A robot's lower arm, a cast aluminium link, is screwed to its shoulder gearbox. The screw heads would sink into the casting, so something has to go under them.

- Datum: shoulder axis.
- Twelve M10 screws, class 12.9, on a 136 mm circle: three groups centred at 60, 180 and 300 degrees, each with screws at ±9 and ±27 degrees.
- Heads are 16 mm across; each screw clamps with about 50 kN.
- The casting yields near 200 N/mm².
- Seat: a milled flat recess 164 mm across.
- A 10 mm grease plug, 45 mm from the axis, must stay reachable.
- Splashed with water; 300 a year.

Under a 16 mm head with an 11 mm hole there are 106 mm² of contact, so 50 kN presses with about 470 N/mm². That is more than twice what the casting stands.

One ring under all twelve heads is easier to fit than loose washers. I cut it from 5 mm S355, which takes the local pressure. Through 5 mm the load spreads from 16 to about 26 mm across. Allowing for the overlap between neighbours, which stand 21 mm apart, the pressure on the aluminium falls to about 130 N/mm².

The ring is 162 mm outside, so it drops into the recess with 1 mm all round. The bore is 110 mm. That gives 13 mm on each side of the screw circle, just what the spread needs, and leaves 5 mm beside the grease plug. A laser cuts everything in one setting; zinc plating keeps rust away.

The part in build123d (millimetres):

```python
"""Hub ring."""

import math
from collections import namedtuple
from build123d import *

def polar(radius, angle, centre=(0, 0)):
    return centre[0] + radius * math.cos(math.radians(angle)), centre[1] + radius * math.sin(math.radians(angle))


def up(z):
    return Plane.XY.offset(z)


def outline(points):
    """A face within the points (x, y) or (x, y, corner radius)."""
    if isinstance(points, Face):
        return points
    with BuildSketch() as sketch:
        Polygon(*[p[:2] for p in points], align=None)
        for p in points:
            if len(p) > 2 and p[2]:
                fillet(sketch.vertices().sort_by_distance((*p[:2], 0))[0], p[2])
    face = sketch.sketch.face()
    return face if face.normal_at().Z > 0 else -face


def turned(profile, at=Plane.XY):
    """A body of revolution about the Z of a plane, from its half section (r, z) or (r, z, corner radius)."""
    with BuildPart() as body:
        revolve(Plane.XZ * outline(profile), Axis.Z)
    return at * body.part.solid()


def disc(diameter, z0, z1, centre=(0, 0), at=Plane.XY):
    return at * Pos(*centre, min(z0, z1)) * Solid.make_cylinder(diameter / 2, abs(z1 - z0))


def prism(points, z0, z1, taper=0, at=Plane.XY):
    """An outline drawn at z0 and extruded to z1, narrowing by the taper."""
    face, way = up(z0) * outline(points), Vector(0, 0, z1 - z0)
    return at * (Solid.extrude_taper(face if z1 > z0 else -face, way, taper) if taper else Solid.extrude(face, way))


POINT, HSS_POINT = (math.tan(math.radians(90 - angle / 2)) for angle in (140, 118))  # of the drills
Holes = namedtuple("Holes", "face points d depth kind through pitch sink point", defaults=("plain", True, 0, None, POINT))


def plain(face, points, d, depth, sink=None):
    """Clearance holes right through; sink: diameter and depth of a counterbore."""
    return Holes(face, points, d, depth, sink=sink)


def pilot_hole(holes):
    """Diameter and full depth of the drill that comes first."""
    if holes.kind == "tapped":
        return round(holes.d - holes.pitch + 0.001, 1), holes.depth + 3 * holes.pitch
    return (round(holes.d) - 0.25, holes.depth + 1.5) if holes.kind == "reamed" else (holes.d, holes.depth)


def drill(*sets):
    """Cuts these sets of holes out of the part in hand."""
    cutters = []
    for holes in sets:
        r, (first, deep) = holes.d / 2, pilot_hole(holes)
        mouth = [(0, 1), (holes.sink[0] / 2, 1), (holes.sink[0] / 2, -holes.sink[1]), (r, -holes.sink[1])] if holes.sink else [(0, 1), (r, 1)]
        if holes.through:
            floor = [(r, -holes.depth - 1), (0, -holes.depth - 1)]
        else:
            floor = [(r, -holes.depth), (first / 2, -holes.depth), (first / 2, -deep), (0, -deep - holes.point * first / 2)]
        cutter = turned(mouth + floor)
        cutters += [holes.face * Pos(*p) * cutter for p in holes.points]
    add(cutters, mode=Mode.SUBTRACT)


Cycloid = namedtuple("Cycloid", "flange_d pilot_d nose_d output_d nose flange pilot_end length case_pcd case_screws case_m output_pcd output_spread dowel bore sun crank planet_z ratio")
REDUCER_2 = Cycloid(222, 190, 184, 170, 8, (30, 52), 70, 80, 206, 16, 8, 136, (-27, -9, 9, 27), (-48, 0), 40, 16, 40, 2, 121)


def output_screws(unit):
    return [polar(unit.output_pcd / 2, group + a) for group in (60, 180, 300) for a in unit.output_spread]


OUTPUT_2_Z = 52
HUB_PLATE = 76
HUB_RING_T = 5  # a steel ring spreads the load of the hub's screws
HUB_HOLES = plain(up(HUB_PLATE), output_screws(REDUCER_2), 11, HUB_PLATE - OUTPUT_2_Z)
Sheet = namedtuple("Sheet", "t edge holes windows drilled", defaults=((), (), ()))
HUB_RING = Sheet(HUB_RING_T, REDUCER_2.output_d - 8, [*[(*p, HUB_HOLES.d) for p in HUB_HOLES.points], (0, 0, 110)])
sheet = HUB_RING

with BuildPart() as blank:
    add(disc(sheet.edge, 0, sheet.t) if isinstance(sheet.edge, int) else prism(sheet.edge, 0, sheet.t))
    for cut in [disc(d, 0, sheet.t, (x, y)) for x, y, d in sheet.holes] + [prism(w, 0, sheet.t) for w in sheet.windows]:
        add(cut, mode=Mode.SUBTRACT)
    for holes in sheet.drilled:
        drill(holes)

result = blank.part
```
